Two arc magnets are glued inside a motor's steel can, facing each other, and must be pressed outward against the wall while the glue sets and afterwards. Two of these parts do it, one above the armature and one below: 400,000 a year.

Positions are from the motor's axis (u across, v up) and the can's inner floor (z).

- Each magnet has flat feet that face the other magnet, at u = ±10.5, from v 7.7 to 11. They run from z 3.5 to 35.5.
- The armature spins at radius 12.5. Its winding, radius 11.1, comes to 2.0 mm from the floor.
- The can's wall comes within 13 mm of the axis above and below the armature.
- About 4 N on each foot is enough.
- Up to 150 °C near the winding.

A U of 1 mm spring steel wire does this with one bent piece and no fixing of its own. Its cross-leg lies on the can's floor, where it takes 1 mm of the 2 mm under the winding. Its legs stand against the magnets' feet, 21 mm apart over the outside.

The legs run at v = 9.6, near the middle of the feet. Their wire passes 0.9 mm outside the armature. They are 26 mm long and so lie along some 23 mm of each magnet, and press at their tips. The bends have a 2.5 mm radius, gentle for this wire.

The wire is bent with its legs splayed and takes the parallel shape when pushed in. With the cross-leg flexing too, each leg gives 0.8 N per mm at its tip, so 4 N needs about 5 mm of spread on each side. Some 2.7 mm of it comes from opening the bends by 6°, and 2.3 mm from a gentle outward curve of the legs, which straightens as they are pushed in. Straight legs would press only on the lower ends of the feet, and far too hard. With the curved legs at 4 N, the stress is 4 × 26 / 0.098 = 1,060 MPa, about half the strength of oil-tempered silicon-chromium spring wire. The part needs this wire for the heat too: hard-drawn wire is good to about 120 °C and would slacken at 150 °C.

The part in OpenSCAD (millimetres):

```openscad
/* Magnet spring. A wire U that lies on the can's floor and spreads the magnets by their feet.

Drawn as pushed in, not as bent. z = 0 is the centre of the cross-leg's wire, 0.5 above the can's floor; y = 0 is at v = 9.6. */

$fn = 96;

MAGNET_FOOT = 10.5;
CLIP_WIRE = 1;
CLIP_L = 26;
CLIP_BEND = 2.5;

eps = 0.01;

u = MAGNET_FOOT - CLIP_WIRE / 2;

module leg() {
    translate([u, 0, CLIP_BEND - eps])
        cylinder(h = CLIP_L - CLIP_BEND + eps, d = CLIP_WIRE);
}

module bend() {
    translate([u - CLIP_BEND, 0, CLIP_BEND])
        rotate([90, 0, 0])
            rotate([0, 0, -90])
                rotate_extrude(angle = 90)
                    translate([CLIP_BEND, 0])
                        circle(d = CLIP_WIRE);
}

module cross_leg() {
    rotate([0, 90, 0])
        cylinder(h = 2 * (u - CLIP_BEND + eps), d = CLIP_WIRE, center = true);
}

union() {
    cross_leg();
    for (side = [0, 1])
        mirror([side, 0, 0]) {
            bend();
            leg();
        }
}
```
